Where a cylinder's piston rod leaves the body, something has to guide it and keep 6 bar in. That is this part. Distances are from the body's front face.

The body is aluminium, with a 12 mm bore running 18 mm back to the piston chamber and a 0.4 mm lead-in at its mouth. The rod is ground stainless, 7.96 mm, and makes 40 mm strokes at 200 mm/s. Separate guide rods take the side loads. Two steel rings 16.5 mm across sit on the front face, 17 mm either side of the rod, and a moving plate comes back to 6 mm from the face.

The air is clean and may be dry. The gland must not creep forward when the front chamber is under pressure. 20 a year.

I turn the gland from phosphor bronze, which runs well on ground stainless as long as it is greased. Dry air brings no oil, so the bore, the rod and its O-ring must be greased at assembly. Outside and bore are cut in one set-up to stay concentric.

The body is 12.05 mm in diameter and 11 mm long, pressed into the 12 mm bore. Air pushes it forward with 0.6 × π(12² - 8²)/4 = 38 N, and the press fit has to hold that. A 17 mm flange, 1 mm thick, sets the depth and fits between the two rings, which leave 17.5 mm.

Pressing closes the bore a little, so it is reamed to 8.03 mm. Even if the whole 0.05 mm of interference came off it, 7.98 mm would still clear the rod.

An O-ring groove inside seals the rod. A second one outside, near the inner end, seals the body. They lie at different depths, so neither thins the wall under the other.

CAD program (FreeCAD, mm):

```python
"""Rod gland."""

import FreeCAD as App
import Part
from FreeCAD import Vector

LEAD = 0.4  # lead-in chamfer of bores and shafts
GROOVE_W = 2
PLUG_GROOVE_W = 1.3
GLAND_FLANGE_D, GLAND_FLANGE = 17, 1
GLAND_BORE = 8.03  # reamed over size: it closes as the gland is pressed in
GLAND_D, GLAND_L, GLAND_RING, GLAND_GROOVE_Z, ROD_GROOVE_Z = 12, 11, 10.5, -9.3, -5
ROD_D = 8


def ring_groove(inner, outer, z, width):
    base = Vector(0, 0, z)
    return Part.makeCylinder(outer / 2, width, base).cut(Part.makeCylinder(inner / 2, width, base))


GLAND_R = (GLAND_D + 0.05) / 2  # pressed in
ROD_SEAL_D = ROD_D + 2.4

bore = GLAND_BORE / 2
bottom = Vector(0, 0, -GLAND_L)

part = Part.makeCone(GLAND_R - LEAD, GLAND_R, LEAD, bottom)
part = part.fuse(Part.makeCylinder(GLAND_R, GLAND_L - LEAD, Vector(0, 0, LEAD - GLAND_L)))
part = part.fuse(Part.makeCylinder(GLAND_FLANGE_D / 2, GLAND_FLANGE))

part = part.cut(Part.makeCylinder(bore, GLAND_L + GLAND_FLANGE, bottom))
part = part.cut(Part.makeCone(bore + 0.3, bore, 0.3, bottom))

part = part.cut(ring_groove(GLAND_RING, GLAND_FLANGE_D, GLAND_GROOVE_Z, PLUG_GROOVE_W))
part = part.cut(ring_groove(ROD_D - 1, ROD_SEAL_D, ROD_GROOVE_Z, GROOVE_W))

result = part.removeSplitter()
Part.show(result)
```
